At the foot of a telescopic lift column a motor turns a screw that must raise a plastic nut, with 18 mm of Tr9x2 thread, by 237 mm and hold it there without power. From the shoulder in the motor's coupling on which the screw stands, the coupling's bore is 8.1 mm across and 11 mm deep with a 2.5 mm cross hole at 5 mm; the nut's thread begins at 11 mm when down, and a sleeve of 9.4 mm bore travels above it. At 281 mm the screw has to turn a driver with a slot 3.6 mm wide and 6.2 mm deep and a 2 mm cross hole 3 mm up. The load is 380 N, or 1,090 N at the motor's peak of 2 N m; greased for life, 200 a year.

Rolling raises a thread from its pitch diameter. An 8 mm bright rod of S235 therefore gives a Tr9x2 thread, and its plain end fits the coupling without turning. The rolled flanks are also smooth, which suits a plastic nut.

The lead angle is atan(2/(π × 8)) = 4.5°, below the friction angle of about 6° at 0.1, so the nut holds its height. The thread runs from 11 mm to the top at 287 mm, over the tongue's edges too: the nut goes on from there, and its 7 mm core bore does not pass plain 8 mm rod. The raised nut ends at 266 mm. Over that length the 6.5 mm core buckles at π² × 206,000 × 88/266² = 2,500 N, more than twice the peak.

The top 6 mm is milled to a tongue 3.5 mm thick, which carries the torque. At 2 N m it sees about 105 MPa, taking its width as the thread's 6.5 mm core; S235 yields in shear at about 135 MPa. The two cross holes, 2.5 mm below and 2 mm above, take pins. The screw is 287 mm long.

The model, in build123d:

```python
"""Spindle, upright. z is the height above the floor: the coupling's shoulder, on which it stands, is at z = 128."""

import math
from build123d import *

BUFFER_H = 20
PLATFORM_STUD = 20
INNER_TOP = 506
LIFTED_TIP = 1020
TIP = INNER_TOP + BUFFER_H + PLATFORM_STUD
STROKE = (LIFTED_TIP - TIP) / 2  # of each stage
LEAD = 2
SPINDLE_D = 9
SPINDLE_FROM = 128
SPINDLE_ROD = SPINDLE_D - LEAD / 2
PIN_D = 2.5
PIN_Z = 133
LOWER_NUT_AT = 139
HOLLOW_FROM = 170
TONGUE_T = 3.5
TONGUE_L = 6
DRIVER_FROM = HOLLOW_FROM + STROKE + 2
SPINDLE_TO = DRIVER_FROM + TONGUE_L
LOCK_PIN_D = 2


def contour(rows, inside=False):
    """(radius, z) points of a turned outside or inside, with the chamfers worked in."""
    points = [(row[0] / 2, row[1]) for row in rows]
    into = 1 if inside else -1
    around = [(points[0][0] + into, points[0][1]), *points, (points[-1][0] + into, points[-1][1])]
    out = []
    for k, row in enumerate(rows):
        r, z = points[k]
        if len(row) < 3:
            out.append((r, z))
            continue
        for other in (around[k], around[k + 2]):
            share = row[2] / math.dist(other, (r, z))
            out.append((r + (other[0] - r) * share, z + (other[1] - z) * share))
    return out


def half_section(outside, inside=()):
    """The sketch that a turned piece is revolved from."""
    outer, inner = contour(outside), contour(inside, True) if inside else []
    if not inner:
        inner = [(0, outer[0][1]), (0, outer[-1][1])]
    elif inner[-1][0] == 0:
        inner.append((0, outer[-1][1]))
    with BuildSketch(Plane.XZ) as section:
        Polygon(*outer, *reversed(inner), align=None)
    return section.sketch


with BuildPart() as spindle:
    revolve(half_section([(SPINDLE_ROD, SPINDLE_FROM), (SPINDLE_ROD, LOWER_NUT_AT), (SPINDLE_D, LOWER_NUT_AT), (SPINDLE_D, SPINDLE_TO)]), axis=Axis.Z)
    with BuildSketch(Plane.XY.offset(DRIVER_FROM)):  # the driver's tongue
        with GridLocations(TONGUE_T + SPINDLE_D, 0, 2, 1):
            Rectangle(SPINDLE_D, SPINDLE_D)
    extrude(amount=TONGUE_L, mode=Mode.SUBTRACT)
    with Locations(Plane((0, 0, PIN_Z), z_dir=(1, 0, 0))):
        Hole(PIN_D / 2)
    with Locations(Plane((0, 0, DRIVER_FROM + TONGUE_L / 2), z_dir=(1, 0, 0))):
        Hole(LOCK_PIN_D / 2)

result = spindle.part
```
